Four motor leads pass through the middle of a robot's forearm joint, which is full of grease. This part keeps leads and grease apart.
- Datum: the reducer's output face, looking inward.
- Output carrier: a recess 60 mm across and 4 deep, then a 56 bore down to 48. The forearm is bolted on the face and leaves an opening of 50.
- Further in, a gear with a 60 bore turns fast round the part.
- A lip seal for a 56 shaft sits in the fixed housing, from 241 to 249. The housing ends at 255.
- The part turns with the forearm, 200° either way, and goes in from the output side, through the seal.
- The leads are 6.5 to 9 thick and twist together.
- Grease must not leak at either end.
- 300 a year.

It is turned from drawn S355 tube, with the seat and the seal's track cut in one chucking so that they run true. Turning leaves a fine spiral on the track, which can carry grease out under the lip. So the track must then be plunge-ground from 238 to 251, trued on the seat, to Ra 0.2 to 0.8.

A collar of 59 by 4 fills the recess, and the forearm traps it there, so no screws are needed. Behind it the tube fits the carrier's bore at 55.96 mm. An O-ring of 2 mm, in a groove 1.6 deep and 18 from the face, seals that end.

From 40 mm on, the outside is 55.9. That lets it slide in easily, clears the gear by 2 mm all round and carries the lip seal. The tube is 257 long, so it stands 2 mm out of the housing. Its end tapers by 2 mm over 5.5, about 20°, so that the seal's lip rides up without folding.

The 48 mm bore leaves the leads room to twist, and the wall is still 2.4 mm under the O-ring.

The part in CadQuery (millimetres):

```python
"""J4 cable tube."""

import cadquery as cq

EDGE = 0.5  # chamfer on turned pieces
PLAY = 0.04  # on the diameter of a pilot or a keyed shaft
RV4_BORE = 56  # the forearm joint's reducer; the tube uses only its bore, 56
J4_FACE = -388
J4_REAR = -133


def turned(profile):
    """A solid of revolution through (radius, level)."""
    return cq.Workplane("XZ").polyline(profile).close().revolve(360, (0, 0), (0, 1))


def tube(outer, inner, low, high):
    return cq.Workplane("XY", origin=(0, 0, low)).circle(outer / 2).circle(inner / 2).extrude(high - low)


def stepped(steps, out):
    """The outline of steps as (radius, z), with every free corner chamfered; out is 1 on a shaft and -1 in a bore."""
    points = []
    for k, (d, low, high) in enumerate(steps):
        r = d / 2
        free = [not 0 <= n < len(steps) or out * (d - steps[n][0]) > 3 * EDGE for n in (k - 1, k + 1)]
        points += [(r - out * EDGE, low), (r, low + EDGE)] if free[0] else [(r, low)]
        points += [(r, high - EDGE), (r - out * EDGE, high)] if free[1] else [(r, high)]
    return points


TUBE_GROOVE = (1.6, 18, 2.7)  # depth, start and width, for an O-ring of 2
TUBE_LEAD_IN = (2, 5.5)  # a side, and long: 20 degrees, so that the seal's lip rides up without folding


def cable_tube(bore, inside, length):
    """Its collar is clamped between the reducer's carrier and the forearm; the lip seal runs on its far end."""
    return [(bore + 3, 0, 4), (bore - PLAY, 4, 40), (bore - 0.1, 40, length)], [(inside, 0, length)]


def tube_root(outside):
    return round(outside[1][0]) - 2 * TUBE_GROOVE[0]


def tube_outline(outside):
    d, _, end = outside[-1]
    return [*stepped(outside, 1)[:-2], (d / 2, end - TUBE_LEAD_IN[1]), (d / 2 - TUBE_LEAD_IN[0], end)]


outside, bore = cable_tube(RV4_BORE, 48, J4_REAR + 2 - J4_FACE)

_, start, width = TUBE_GROOVE
result = turned(tube_outline(outside) + stepped(bore, -1)[::-1]).cut(
    tube(outside[0][0], tube_root(outside), start, start + width)
)
```
